Low roller conveyors for stacks of boards rest on cross members, 840 a year. Each ties together two side channels whose webs are 590 mm apart and whose lower flanges reach out to 650 mm overall, 60 mm above the floor. One M12 wedge anchor in the middle, with a 24 mm washer and an 18 mm nut, holds the member to the concrete. A cable tray is fixed on top by one M6 screw, 200 mm left of the middle. About 235 mm right of the middle a 3 mm chain wall is welded on top or, on one member of each conveyor, a 10 mm motor plate. The gearmotor on that plate has a barrel 116 mm across, with its axis 100 mm above the floor; it begins 50 mm from the member's centre line and runs away from it. The worst share of a stack is 750 kg per member, half at each end.

The member lies on the floor, so it works as a spacer under load more than as a beam. I saw it from S235 hollow section, 80 × 60 × 5 mm, laid flat and 650 mm long. The 60 mm height sets the conveyor's level, and the ends come flush with the side flanges.

The gearmotor limits the width. Its barrel reaches down to 42 mm above the floor, so a 100 mm wide tube would have no gap to it: the barrel would begin right at the tube's side, and a slightly wide tube or a weld that pulls would keep the motor off its plate. The 80 mm width leaves 10 mm there.

Each flange puts 3.7 kN on 30 mm of the two upright walls: 3,680 / (2 × 5 × 30) = 12 MPa.

The anchor grips only the lower wall, through a 14 mm hole, so tightening it can't crush the tube. A 32 mm hole straight above lets washer, nut and socket through. The tray's hole is tapped M6 in the upper wall. All three are drilled in a jig, and the tube is welded to the sides and to the chain wall or motor plate, and painted.

The model, in CadQuery:

```python
"""Sleeper. x counts from its left end, y and z from the middle of its section, 30 mm above the floor."""

import cadquery as cq

CLEAR = {4: 4.5, 5: 5.5, 6: 6.6, 8: 9, 10: 11, 12: 14, 16: 18}
LANE_W = 650
SLEEPER = (80, 60, 5)  # its side stays 10 clear of the gearmotor's barrel
TRAY_OFF = -200


def tube(length, size):
    w, h, wall = size
    outer = cq.Workplane("YZ").rect(w, h).extrude(length).edges("|X").fillet(1.5 * wall)
    inner = (
        cq.Workplane("YZ")
        .rect(w - 2 * wall, h - 2 * wall)
        .extrude(length)
        .edges("|X")
        .fillet(0.5 * wall)
    )
    return outer.cut(inner)


def hole(x, depth, d):
    return cq.Workplane("XY").center(x, 0).circle(d / 2).extrude(depth)


result = (
    tube(LANE_W, SLEEPER)
    .cut(hole(LANE_W / 2, -SLEEPER[1], CLEAR[12]))
    .cut(hole(LANE_W / 2, SLEEPER[1], 32))
    .cut(hole(LANE_W / 2 + TRAY_OFF, SLEEPER[1], 6))
)
```
